- A small roof between the two legs of an airport dolly's sensor mast. It carries the warning beacon and shades the display below.
- Datum: the mast's centreline and the vehicle's front plane.
- The legs are welded 3 mm aluminium. Their inner faces lean toward each other, 25.5° from upright. They are 114 mm from the centreline at the roof's top and 3 mm further out 6 mm lower. They end 130 mm behind the front plane.
- The face of the display's frame is 22 mm behind the front plane. The display itself lies 2 mm deeper.
- Beacon: 0.3 kg, base 108 mm in diameter, centred 65 mm behind the front plane. Its M10 stud is 16 mm long and takes a nut 8.4 mm high.
- Its lead goes down 100 mm behind the front plane, in a grommet for a 14 mm hole.
- Sun, rain, road shake. 50 a year.

The beacon's stud limits the thickness: 16 mm less an 8.4 mm nut leaves 7.6 mm. A 6 mm plate uses that and lets the stud show 1.6 mm past the nut. It is also stiff enough to carry the beacon on a 227 mm span without a fold.

The legs are aluminium and the plate is welded between them, so it is 5052 too, laser-cut flat. It is cut to the width at its top face. Because the legs spread downward, a wedge up to 3 mm wide stays open below, and the weld can run into it.

The front edge comes to 8 mm ahead of the front plane over the middle 80 mm, which shades the display by 32 mm. From there it slopes back to 8 mm of cover over the display's frame at the legs.

The stud passes an 11 mm hole. The lead's 14 mm hole lies 35 mm behind it, under the beacon's base, where rain doesn't fall on it.

The part in CadQuery (millimetres):

```python
"""Visor."""

import cadquery as cq
from math import cos, radians, tan

CLEAR = {3: 3.4, 4: 4.5, 5: 5.5, 6: 6.6, 8: 9, 10: 11, 12: 13.5, 14: 15}  # clearance holes, ISO 273
APEX_Z, LEAN = 2220, 25.5
LEG_NOSE = 12
LEG_DEPTH = 130
PLATE_T = 6
DISPLAY_Y = (22, 70)
DISPLAY_Z = (1833, 1948)
BEACON_Y = 65
BEACON_LEAD_Y = 100


def leg_x(u, z):
    return (APEX_Z - z) * tan(radians(LEAN)) + u / cos(radians(LEAN))


SMALL_PORT = (14, 10)

x = leg_x(-LEG_NOSE, DISPLAY_Z[1] + PLATE_T)
visor = (
    cq.Workplane("XY")
    .polyline([
        (40, -8), (x, DISPLAY_Y[0] - 8), (x, LEG_DEPTH),
        (-x, LEG_DEPTH), (-x, DISPLAY_Y[0] - 8), (-40, -8),
    ])
    .close()
    .extrude(PLATE_T / 2, both=True)
    .faces(">Z").workplane(origin=(0, BEACON_Y, 0))
    .hole(CLEAR[10])
    .faces(">Z").workplane(origin=(0, BEACON_LEAD_Y, 0))
    .hole(SMALL_PORT[0])  # beacon lead
)

result = visor
```
